- Holds a 5 mm bridle rope to a mounting lug of a floating robot, for lowering it and lifting it out.
- Datum: the lug's flat top, midway between two M6 bolts 64 apart. Their washers are 12 across.
- The rope passes under the part at the datum, square to the line of bolts, and must thread easily with wet hands.
- Pull: 250 N straight up at the middle.
- Room: the lug runs 48 each way along the bolt line and 14 outward; a lid's edge stands 15 inward.
- Wet, outdoors, with rope rubbing on it. 20 a year.

An arch between the two bolts needs no weld and gives the rope a round inside to bear on. I laser cut a strip of 316, 2 mm thick and 18 wide, and bend it; bare stainless has no coating for the rope to wear off. But the arch is round only along the bolt line: the rope crosses the strip and bends over its two long edges. Square, as the laser leaves them, they can cut it under load. So I round both edges, above and below, to R0.95, all but half the thickness, and have them polished, which blends in the 0.1 mm of flat between the rounds. The rounds run on about the feet, which keep 16.1 mm of flat width for the 12 mm washers.

The crown has an inside radius of 20 and stands 14 mm clear of the lug, nearly three rope diameters. The feet turn out through R2 bends and lie flat under the washers, with 6.6 holes and 10 mm of metal beyond each bolt centre. The strip's 84 mm length stays on the lug.

For strength I treat it as a flat beam clamped at the washers, 52 apart: 250 × 52 / 8 = 1,625 N mm on a section modulus of 11.49 mm³ with the long edges rounded, or 141 MPa. Annealed 316 yields above 200.

The part in FreeCAD (millimetres):

```python
"""Rope strap."""

import math
import FreeCAD as App
import Part
from FreeCAD import Vector

CLEAR = {2: 2.4, 3: 3.4, 4: 4.5, 5: 5.5, 6: 6.6}  # clearance holes, ISO 273 medium
LUG_BOLT_Y = 32
STRAP_T, STRAP_W, STRAP_L = 2, 18, 84
STRAP_ARCH_R, STRAP_BEND_R, STRAP_ANGLE, STRAP_FLAT = 20, 2, 60, 2.5
STRAP_EDGE_R = 0.95  # all but half the thickness; polishing blends in the flat between


def strap_path():
    """Half the span and the height of the strap's middle line, at the end of the foot, its bend, the flat and the arch."""
    a = math.radians(STRAP_ANGLE)
    arch, bend = STRAP_ARCH_R + STRAP_T / 2, STRAP_BEND_R + STRAP_T / 2
    foot = ((arch + bend) * math.sin(a) + STRAP_FLAT * math.cos(a), STRAP_T / 2)
    knee = (foot[0] - bend * math.sin(a), foot[1] + bend * (1 - math.cos(a)))
    shoulder = (arch * math.sin(a), knee[1] + STRAP_FLAT * math.sin(a))
    return foot, knee, shoulder, (0, shoulder[1] + arch * (1 - math.cos(a)))


foot, knee, shoulder, crown = strap_path()


def left(p):
    return Vector(-p.x, p.y, p.z)


def strap_face_line(d):
    """Edges of the middle line offset upwards by d, from the right end to the left."""
    a = math.radians(STRAP_ANGLE)
    bend = STRAP_BEND_R + STRAP_T / 2
    mid_bend = (foot[0] - bend * math.sin(a / 2), foot[1] + bend * (1 - math.cos(a / 2)))

    def point(p, slope):
        return Vector(p[0] + d * math.sin(slope), -STRAP_W / 2, p[1] + d * math.cos(slope))

    end = point((STRAP_L / 2, foot[1]), 0)
    f, m, k, s = point(foot, 0), point(mid_bend, a / 2), point(knee, a), point(shoulder, a)
    return [
        Part.LineSegment(end, f).toShape(),
        Part.Arc(f, m, k).toShape(),
        Part.LineSegment(k, s).toShape(),
        Part.Arc(s, point(crown, 0), left(s)).toShape(),
        Part.LineSegment(left(s), left(k)).toShape(),
        Part.Arc(left(k), left(m), left(f)).toShape(),
        Part.LineSegment(left(f), left(end)).toShape(),
    ]


def end_line(x):
    return Part.LineSegment(Vector(x, -STRAP_W / 2, 0), Vector(x, -STRAP_W / 2, STRAP_T)).toShape()


bottom = strap_face_line(-STRAP_T / 2)
top = strap_face_line(STRAP_T / 2)
profile = Part.Wire(bottom + [end_line(-STRAP_L / 2)] + top[::-1] + [end_line(STRAP_L / 2)])
strap = Part.Face(profile).extrude(Vector(0, STRAP_W, 0))

corners = [
    e for e in strap.Edges
    if abs(abs(e.CenterOfMass.x) - STRAP_L / 2) < 1e-3
    and abs(abs(e.CenterOfMass.y) - STRAP_W / 2) < 1e-3
]
strap = strap.makeFillet(STRAP_T, corners)

sides = [
    e for e in strap.Edges
    if abs(abs(e.CenterOfMass.y) - STRAP_W / 2) < 1e-3 and e.BoundBox.XLength > 0.1
]
strap = strap.makeFillet(STRAP_EDGE_R, sides)  # the rope bends over the long edges

for x in (-LUG_BOLT_Y, LUG_BOLT_Y):
    strap = strap.cut(Part.makeCylinder(CLEAR[6] / 2, STRAP_T + 2, Vector(x, 0, -1)))

result = strap
Part.show(result)
```
